The lower end of a torch lifter needs a cap that guides a 20 mm lifting rod and supports its lead screw, with sparks and dust below; 300 a year. Measured from the back plate's face and its middle line: the rod is 30 out and 20 left, in a bush of 26 x 10 with a wiper ring 26 x 3.6; the screw is 30 out and 16 right, in a 19 x 6 bearing that must slip in by hand; a fixed 8 mm guide rod is 49 out and 16 right. The back plate offers M6 screws at ±22 and 4 mm dowels, standing out 4 mm, at ±31, all 7.5 above the lower edge; a cover fits round with 77 mm inside width and its front 58.5 out, held by M4 screws 9 out, and the lift stops on the cap 15 above that edge with up to 300 N.

Rod, screw and guide rod bind unless their spacing matches at both ends of the lifter. So the cap is milled from 6061 and all three seats are bored from the inner face in one set-up.

It is 58.5 x 77 x 15, to fill the cover and form the stop. The bush's 26 mm seat is 14 deep and leaves a lip 1 mm thick with a 22 mm hole. The wiper lies on that lip and the bush is pressed in above it, so dust meets the wiper first. The bearing's seat is 6 deep, with a 14 mm relief 2 mm deeper that keeps the screw's end free. The guide rod's seat is blind, 8 deep.

In the back edge one dowel gets a reamed hole and the other a slot of 6 x 4.03, which fixes height and angle without a tight pitch. The M6 threads are blind and stop short of the seats.

The model, in CadQuery:

```python
"""Bottom cap.

x runs out from the back plate's rear, so the plate's face, from which the brief measures, lies at x = PLATE_T;
y runs to the right from the middle line, and z up from the lower edge.
"""

import cadquery as cq

PLATE_T = 10
DOWEL_RUN, DOWEL_PLAY = 2, 0.03  # the second dowel of each pair stands in a slot that is this much longer and wider
SHEET = 1.5
CASE_W = 70
CASE_D = 80
CAP_T = 15
CAP_L, CAP_W = CASE_W - PLATE_T - SHEET, CASE_D - 2 * SHEET
CORNER_R = 2
ROD_AT = (40, -20)
SCREW_AT, GUIDE_AT, GUIDE_D, GUIDE_SEAT = (40, 16), (59, 16), 8, 8
BUSH_D = 26
WIPER_LIP = 1
WIPER_LIP_D = 22
CAP_DOWELS = 62
CAP_DOWEL_D = 4
CAP_DOWEL_OUT = 4
BEARING_D = 19
BEARING_W = 6
RELIEF_D = 14
PITCH = {4: 0.7, 6: 1}
LEAD_IN = 0.4  # chamfer of fitted bores and slots
CAP_SCREW_Y = (-22, 22)


def core(thread):
    """The tap drill."""
    return round(thread - PITCH[thread] + 0.01, 1)


def tap(wp, thread, depth):
    """Blind threads: the drill goes deeper, to leave room for the tap's lead."""
    return wp.cboreHole(core(thread), thread, depth, depth=depth + 2.5 * PITCH[thread])


cap = (
    cq.Workplane("XY")
    .box(CAP_L, CAP_W, CAP_T, centered=(False, True, False))
    .translate((PLATE_T, 0, 0))
    .edges("|Z")
    .fillet(CORNER_R)
)

# Seats of the bush, the bearing and the guide
cap = (
    cap.copyWorkplane(cq.Workplane("XY", origin=(0, 0, CAP_T)))
    .pushPoints([ROD_AT])
    .cboreHole(WIPER_LIP_D, BUSH_D, CAP_T - WIPER_LIP)
    .pushPoints([SCREW_AT])
    .cboreHole(RELIEF_D, BEARING_D, BEARING_W, depth=BEARING_W + 2)
    .pushPoints([GUIDE_AT])
    .hole(GUIDE_D, GUIDE_SEAT)
    .faces(">Z")
    .edges("%CIRCLE")
    .filter(lambda e: e.radius() > CORNER_R + 1)
    .chamfer(LEAD_IN)
)

# Dowel hole and dowel slot in the back
back = cq.Workplane(cq.Plane(origin=(PLATE_T, 0, CAP_T / 2), xDir=(0, 1, 0), normal=(-1, 0, 0)))
cap = (
    cap.copyWorkplane(back)
    .pushPoints([(-CAP_DOWELS / 2, 0)])
    .hole(CAP_DOWEL_D, CAP_DOWEL_OUT + 1)
    .pushPoints([(CAP_DOWELS / 2, 0)])
    .slot2D(CAP_DOWEL_D + DOWEL_RUN, CAP_DOWEL_D + DOWEL_PLAY)
    .cutBlind(-(CAP_DOWEL_OUT + 1))
    .faces("<X")
    .edges(cq.selectors.BoxSelector((PLATE_T - 1, -35, 1), (PLATE_T + 1, 35, CAP_T - 1)))
    .chamfer(LEAD_IN)
)

# Threads for the back plate and the cover
cap = tap(cap.copyWorkplane(back).pushPoints([(y, 0) for y in CAP_SCREW_Y]), 6, 11.5)
for side in ("<Y", ">Y"):
    cap = tap(cap.faces(side).workplane(origin=(19, 0, CAP_T / 2)), 4, 8)

result = cap
```
